In a gas regulator, a thin steel diaphragm is clamped at its rim by a screwed bonnet. A loose ring between them must press the rim tight and keep the turning bonnet from dragging the foil.

Heights are from the ledge under the diaphragm:
- The diaphragm is 48 mm across and 0.2 thick, and moves freely over an opening of 41 mm.
- A lip round it has a 48.1 mm bore, is 52.6 mm outside and 2.2 high, with four notches 6 mm wide, cut from its top down to 0.2 above the ledge.
- The bonnet's shoulder presses down between diameters of 41 and 54 mm. It must not touch the lip.
- A plate 35 mm across lies on the diaphragm and must be kept central, yet slide.
- The joint is metal to metal and gas-tight.
- 800 a year.

The ring's outline, with its four tabs, is laser-cut from 304; its bore and underside are then turned. The tabs are 5.75 mm wide and sit in the lip's 6 mm notches, so the bonnet rubs on the ring while the foil stays still.

It is 2.5 mm thick. On the 0.2 mm foil its top stands at 2.7 mm, 0.5 above the lip, so the bonnet's whole force goes into the rim.

Underneath, only a land 0.8 mm wide presses, just outside the 41 mm opening. That is about 105 mm², against 490 mm² for the full rim, so the same bonnet force seals with more than four times the pressure. Outside the land the ring is cut back by 0.3 mm.

Inside it, the underside curves away by 0.1 mm, to back the foil where it begins to flex. The 35.3 mm bore centres the 35 mm plate with room to slide.

The model, in FreeCAD:

```python
"""Clamp ring large. The ledge under the diaphragm is at Z = 22 (REG_TOP); Z points toward the bonnet."""

import math
import FreeCAD as App
import Part
from FreeCAD import Vector

REG_TOP, REG_PITCH = 22, 1
RING_T, RING_LAND, RING_RELIEF, RING_BACKING, RING_PLAY, RING_TABS, RING_NOTCH = 2.5, 0.8, 0.3, 0.1, 0.3, 4, 6
FOIL_D, FOIL_T, FOIL_THREAD, FOIL_CHAMBER, FOIL_PLATE = 48, 0.2, 54, 41, 35
CLAMP_RING_TOP = REG_TOP + FOIL_T + RING_T
PLAY, CUT_PLAY = 0.1, 0.25  # clearance of a slip or running fit, and of the laser-cut tabs


def halfway(span, rise):
    """How high an arc that starts level and rises so much over a span stands in its middle."""
    r = (span ** 2 + rise ** 2) / (2 * rise)
    return r - math.sqrt(r ** 2 - span ** 2 / 4)


# Outside the lip on a regulator's body, which the bonnet's thread passes over.
lip_d = FOIL_THREAD - 1.4 * REG_PITCH

foot, bore, land = REG_TOP + FOIL_T, (FOIL_PLATE + RING_PLAY) / 2, FOIL_CHAMBER / 2
rim = (lip_d - CUT_PLAY) / 2

# The half section, turned about Z
backing = Part.Arc(Vector(bore, 0, foot + RING_BACKING),
                   Vector((bore + land) / 2, 0, foot + halfway(land - bore, RING_BACKING)),
                   Vector(land, 0, foot)).toShape()
sides = Part.makePolygon([
    Vector(land, 0, foot),
    Vector(land + RING_LAND, 0, foot),
    Vector(land + RING_LAND + RING_RELIEF, 0, foot + RING_RELIEF),
    Vector(rim, 0, foot + RING_RELIEF),
    Vector(rim, 0, CLAMP_RING_TOP),
    Vector(bore, 0, CLAMP_RING_TOP),
    Vector(bore, 0, foot + RING_BACKING),
])
section = Part.Face(Part.Wire([backing] + sides.Edges))
ring = section.revolve(Vector(0, 0, 0), Vector(0, 0, 1), 360)
ring = ring.rotated(Vector(0, 0, 0), Vector(0, 0, 1), 180 / RING_TABS)  # the seam lies between two tabs

# The plan: a disc with tabs
height = CLAMP_RING_TOP + 1
width = RING_NOTCH - CUT_PLAY
tab = Part.makeBox(RING_NOTCH, width, height, Vector((FOIL_D - RING_NOTCH) / 2, -width / 2, 0))
tabs = [tab.rotated(Vector(0, 0, 0), Vector(0, 0, 1), i * 360 / RING_TABS) for i in range(RING_TABS)]
plan = Part.makeCylinder((FOIL_D - PLAY) / 2, height).multiFuse(tabs).removeSplitter()

result = ring.common(plan).removeSplitter()
Part.show(result)
```
